Circuit boards, 1 to 2 mm thick and up to 200 mm long, slide by hand between two upright guides in a trimming robot. Design the guide that stays put; 400 a year, usable in either hand. Origin: outer face, mid-length, on the floor plate; x towards the board.

The board's underside runs at z = 80.4 and its edge may enter the guide by 3 mm. A clamp strip 212 mm long comes down on the edge from above, centred, with 50 N. Its cylinder sits on your outer face, z = 30 to 78, with M3 screws at y = ±17, z = 47, 62.

Two 12 mm rods, tapped M5 in the end, start from your inner face at y = ±71, z = 19, and must stand square. M3 screws come up through the floor plate, which ends at y = ±98, at x = 4.5, y = 0, ±88. Stop blocks take one M3 screw each at z = 74: y = ±122, and ±46, ±66 or ±86 for short boards.

The board needs a long rail, but the floor plate is only 196 mm long. So the plate has a foot of that length up to z = 66, and above it a rail 256 mm long whose ends overhang by 30 mm. I laser cut it from 7.94 mm 6061 and mill only what guides or seats.

The groove is 3 mm deep and 2.8 mm high, for boards up to 2 mm with play. Over the middle 216 mm its upper lip is milled away, so the 212 mm strip can reach the board with 2 mm to spare at each end. The lip remains at both ends, where it guides the board in. There the groove flares by 1.5 mm over the last 4 mm.

Each rod stands in a seat 2 mm deep and 12.1 mm wide, and an M5 screw from outside pulls its end face flat against the seat, which squares it. Cylinder and stops screw into M3 threads through the plate. The stop threads are repeated at ±y, so either hand works.

The model, in FreeCAD:

```python
"""Fixed side plate."""

import FreeCAD as App
import Part
from FreeCAD import Vector


def pm(half, middle=0):
    """Two places, one to each side of a middle."""
    return (middle - half, middle + half)


PLATE_8 = 7.94
PITCH = {2.5: 0.45, 3: 0.5, 4: 0.7, 5: 0.8, 6: 1, 8: 1.25}
CLEARANCE = {2.5: 2.9, 3: 3.4, 4: 4.5, 5: 5.5, 6: 6.6, 8: 9}
FIXTURE_HALF = 98
HORN_HALF, HORN_Z, SIDE_TOP, LEDGE_Z, GROOVE_H, GROOVE_DEPTH, SIDE_SCREWS_Y = 128, 66, 86, 80.4, 2.8, 3, (-88, 0, 88)
STRIP_HALF = 106
CYLINDER_SCREW_Y = 17
CYLINDER_SCREWS_Z = (47, 62)
ROD_D = 12
ROD_Y = 71
ROD_Z = 19
ROD_PILOT = 2
BOARD_STOP_Y = 122
BOARD_STOP_Z = 74
SHORT_STOPS_Y = (46, 66, 86)
FLARE, FLARE_L = 1.5, 4  # lead-in at the grooves' mouths
DOWN, RIGHT, LEFT = Vector(0, 0, -1), Vector(1, 0, 0), Vector(-1, 0, 0)


def block(x, y, z):
    return Part.makeBox(x[1] - x[0], y[1] - y[0], z[1] - z[0], Vector(x[0], y[0], z[0]))


def drill(shape, places, way, d, depth, lead_in=0, point=False):
    """Holes into a face that faces one way."""
    inward = way * -1
    for place in places:
        shape = shape.cut(Part.makeCylinder(d / 2, depth, place, inward))
        if lead_in:
            shape = shape.cut(Part.makeCone(d / 2 + lead_in, d / 2, lead_in, place, inward))
        if point:
            shape = shape.cut(Part.makeCone(d / 2, 0, 0.3 * d, place + inward * depth, inward))
    return shape


def tap(shape, places, way, m, depth):
    """Blind threads, with the core hole two pitches deeper."""
    shape = drill(shape, places, way, m, depth)
    return drill(shape, places, way, m - PITCH[m], depth + 2 * PITCH[m], point=True)


def clear(shape, places, way, m, depth):
    """Clearance holes."""
    return drill(shape, places, way, CLEARANCE[m], depth)


def oblong(x, y, z):
    """A rectangular wire across the groove at y."""
    corners = [(x[0], z[0]), (x[1], z[0]), (x[1], z[1]), (x[0], z[1]), (x[0], z[0])]
    return Part.makePolygon([Vector(a, y, b) for a, b in corners])


CYLINDER_HOLES = [Vector(0, y, z) for y in pm(CYLINDER_SCREW_Y) for z in CYLINDER_SCREWS_Z]


def side_plate(foot_z):
    """A board rail. The groove's upper lip is cut away where the clamp strip comes down."""
    half = [(FIXTURE_HALF, foot_z), (FIXTURE_HALF, HORN_Z), (HORN_HALF, HORN_Z), (HORN_HALF, SIDE_TOP)]
    shape = half + [(-y, z) for y, z in reversed(half)]
    profile = Part.makePolygon([Vector(0, y, z) for y, z in shape + shape[:1]])
    plate = Part.Face(profile).extrude(Vector(PLATE_8, 0, 0))
    corners = [
        e for e in plate.Edges
        if abs(abs(e.CenterOfMass.y) - FIXTURE_HALF) < 1e-4 and abs(e.CenterOfMass.z - HORN_Z) < 1e-4
    ]
    plate = plate.makeFillet(8, corners)

    groove = (PLATE_8 - GROOVE_DEPTH, PLATE_8)
    plate = plate.cut(block(groove, pm(HORN_HALF), (LEDGE_Z, LEDGE_Z + GROOVE_H)))
    plate = plate.cut(block(groove, pm(STRIP_HALF + 2), (LEDGE_Z, SIDE_TOP)))
    for end in pm(1):
        inner = oblong(groove, end * (HORN_HALF - FLARE_L), (LEDGE_Z, LEDGE_Z + GROOVE_H))
        mouth = oblong(
            (groove[0] - FLARE, groove[1]), end * HORN_HALF, (LEDGE_Z - FLARE, LEDGE_Z + GROOVE_H + FLARE)
        )
        plate = plate.cut(Part.makeLoft([inner, mouth], True, True))
    board_stops = [Vector(0, y, BOARD_STOP_Z) for y in pm(BOARD_STOP_Y)]
    return drill(plate, CYLINDER_HOLES + board_stops, LEFT, 3, PLATE_8)


def make_fixed_side_plate():
    plate = side_plate(0)
    plate = drill(plate, [Vector(PLATE_8, y, ROD_Z) for y in pm(ROD_Y)], RIGHT, ROD_D + 0.1, ROD_PILOT, 0.3)
    plate = clear(plate, [Vector(0, y, ROD_Z) for y in pm(ROD_Y)], LEFT, 5, PLATE_8)
    plate = tap(plate, [Vector(PLATE_8 / 2 + 0.5, y, 0) for y in SIDE_SCREWS_Y], DOWN, 3, 9)
    short_stops = [Vector(0, y, BOARD_STOP_Z) for half in SHORT_STOPS_Y for y in pm(half)]
    plate = drill(plate, short_stops, LEFT, 3, PLATE_8)
    return plate.removeSplitter()


result = make_fixed_side_plate()
Part.show(result)
```
